This is the visible skin of a robot's neck, between a fixed torso and a moving head. Datum: the yaw axis at table height, y to the rear.

- Outside shape: round, radius 53 at z = 412 (centre y = 4), 49 at z = 436 (y = 1.5), 47 from z = 475 to 515, 51 at z = 523 and 54 at z = 548 (all y = 0).
- Foot: a ring clamps it onto a flat at z = 412. The ring's pocket has radius 60.2 about y = 4 and is 2.4 deep, with an edge groove 3.4 wide and 2.5 deeper. Two notches 12.4 wide reach radius 65.2, 30° off the x axis.
- Top: a head ring meets it along a plane through z = 514, rising 28° rearward. Its ten buttons, neck 4 and head 7 mm, sit at 15, 45, 75, 122 and 160° from the front, both sides: 6 mm below that edge, but 7.3 mm at 122° and 9 mm at 160°, where the neck widens.
- A foam sleeve lies behind it.
- The throat of the face skin laps loosely over its front half, down to z = 479 at the very front.
- The head turns 45° and nods 25° each way; 1.37 N m is available for turning.
- 60 a year.

Turning torque settles both softness and thickness. At 45° the top moves 37 mm round over about 100 mm of height. Silicone of Shore 00-30 with a 3 mm wall needs about 0.6 N m for that, which leaves torque for the foam. A wall twice as thick would take most of it.

The skin is poured in a split mould over the foam sleeve and keys into its pores. So soft a rubber would pull out of its fixings, so hem and rim are first laid up in Shore A 40.

The hem is a 3 mm flange, which the clamp squeezes by 0.6 mm. A bead at its edge, 3 mm wide and 2.5 high, hooks into the groove, and two tabs stop it creeping round. At the top, ten stepped holes sink the button heads into the wall, so they don't rub on what laps over the neck.

CAD program (FreeCAD, mm):

```python
"""Neck skin."""

import math

import FreeCAD as App
import Part
from FreeCAD import Vector


def sin(angle):
    return math.sin(math.radians(angle))


def cos(angle):
    return math.cos(math.radians(angle))


def round_about(radius, angle, y=0):
    """x and y at an angle from the front, toward the bust's left."""
    return radius * sin(angle), y - radius * cos(angle)


NECK_Y = 10  # the yaw axis
SKIN = 3  # poured platinum silicone, Shore 00-30; its rim and hem are laid up first in Shore A 40
NECK_ROWS = [(412, 53, -39), (422, 51.5, -38.5), (436, 49, -37.5), (455, 47.5, -37.5), (475, 47, -37), (515, 47, -37), (523, 51, -41), (548, 54, -44)]  # z, radius, front y
NECK_R, NECK_WAIST = NECK_ROWS[4][1], NECK_ROWS[4][0]
NECK_TOP = (514, 28)  # height and slope of the neck skin's rim, inside the head and under the open jaw
NECK_BUTTONS = (15, 45, 75, 122, 160)
NECK_BUTTON_DROP = 6
HEM_Y = 14
HEM_R = 60
HEM_BEAD = (3, 2.5)
HEM_TAB = (5, 12)
HEM_TAB_TURN = 30
SEAM = 0.3
WELL_Z = NECK_ROWS[0][0]
SNAP_PLAY = 0.1
RIM_BUTTON = (4, 7, 1.2)
SIDES = (1, -1)  # the bust's left, then its right
UP = Vector(0, 0, 1)


def steps(first, last, count):
    return [first + (last - first) * k / (count - 1) for k in range(count)]


def facing(at, way):
    """The place whose z points along way."""
    return App.Placement(at, App.Rotation(UP, way))


def row_at(rows, x):
    """A table's values at x, on a smooth curve that never overshoots them."""
    x = min(max(x, rows[0][0]), rows[-1][0])
    k = min(sum(r[0] <= x for r in rows), len(rows) - 1) - 1
    h = rows[k + 1][0] - rows[k][0]
    t, values = (x - rows[k][0]) / h, []
    for i in range(1, len(rows[0])):
        rates = [(rows[j + 1][i] - rows[j][i]) / (rows[j + 1][0] - rows[j][0]) for j in (max(k - 1, 0), k, min(k + 1, len(rows) - 2))]
        p, q = (2 * a * b / (a + b) if a * b > 0 else 0 for a, b in zip(rates, rates[1:]))
        values.append((1 + 2 * t) * (1 - t) ** 2 * rows[k][i] + t * (1 - t) ** 2 * h * p + t * t * (3 - 2 * t) * rows[k + 1][i] + t * t * (t - 1) * h * q)
    return values


def turned(profile, start=0):
    """A profile (r, z) revolved about z, starting at an angle from the front."""
    points = [Vector(*round_about(r, start), z) for r, z in profile]
    face = Part.Face(Part.makePolygon(points + points[:1]))
    return face.revolve(Vector(0, 0, 0), UP, 360)


def neck_plane(z, slope):
    """Across the neck, rising toward the nape."""
    return App.Placement(Vector(0, NECK_Y, z), App.Rotation(Vector(1, 0, 0), slope))


def neck_body(depth):
    """The neck, so far under its surface: it sweeps in from the hem to its waist, and is turned from there up."""
    upper = [(r - depth, z) for z, r, _ in NECK_ROWS if z >= NECK_WAIST]
    sections = []
    for z in steps(WELL_Z + (-0.5 if depth else 1), NECK_WAIST, 5):
        r, front = row_at(NECK_ROWS, z)
        section = Part.Wire(Part.makeCircle(r - depth))
        section.Placement = App.Placement(Vector(0, front + r, z), App.Rotation(UP, 170 - 90))
        sections.append(section)
    lower = Part.makeLoft(sections, True, False, False, 8)
    top = turned([(0, NECK_WAIST), *upper, (0, upper[-1][1])], 170)
    return lower.fuse(top.translated(Vector(0, NECK_Y, 0))).removeSplitter()


def neck_button_spots():
    """Points of the neck skin under its rim, and the way out there."""
    spots, (top, slope) = [], NECK_TOP
    for t in (side * angle for angle in NECK_BUTTONS for side in SIDES):
        z = top - NECK_BUTTON_DROP - NECK_R * cos(t) * sin(slope) / cos(slope)
        low, r, high = (row_at(NECK_ROWS, z + dz)[0] for dz in (-1, 0, 1))
        spots.append((Vector(*round_about(r, t, NECK_Y), z), Vector(*round_about(2, t), low - high).normalize()))
    return spots


def neck_buttons(play=0.0):
    """Buttons whose heads lie sunk in the neck skin; with play, their holes."""
    (neck, head, high), top = RIM_BUTTON, 1 if play else -SEAM
    profile = [(neck / 2 + play, -SKIN - 1.5), (neck / 2 + play, -high - play), (head / 2 + play, -high - play), (head / 2 + play, top)]
    button = turned([(0, -SKIN - 1.5), *profile, (0, top)])
    return [button.transformed(facing(*s).toMatrix()) for s in neck_button_spots()]


def hem(play, squeeze):
    """The neck's flat hem on z = 0, with its bead and the two tabs that key it."""
    r, top, (wide, high) = HEM_R + play, SKIN - squeeze, HEM_BEAD
    flange = turned([(0, 0), (r, 0), (r, top + high), (r - wide - 2 * play, top + high), (r - wide - 2 * play, top), (0, top)])
    length, width = 2 * (r + HEM_TAB[0]), HEM_TAB[1] + 2 * play
    tabs = Part.makeBox(length, width, top, Vector(-length / 2, -width / 2, 0))
    return flange.fuse(tabs.rotated(Vector(0, 0, 0), UP, HEM_TAB_TURN)).removeSplitter()


def neck_form():
    """The neck as sculpted, with its hem."""
    form = neck_body(0).fuse(hem(0, 0).translated(Vector(0, HEM_Y, WELL_Z))).removeSplitter()
    above = Part.makeBox(200, 200, 100, Vector(-100, -100, 0))
    return form.cut(above.transformed(neck_plane(*NECK_TOP).toMatrix()))


neck = neck_form()
neck = neck.cut(neck_body(SKIN))
neck = neck.cut(neck_buttons(SNAP_PLAY))

result = neck.removeSplitter()
Part.show(result)
```
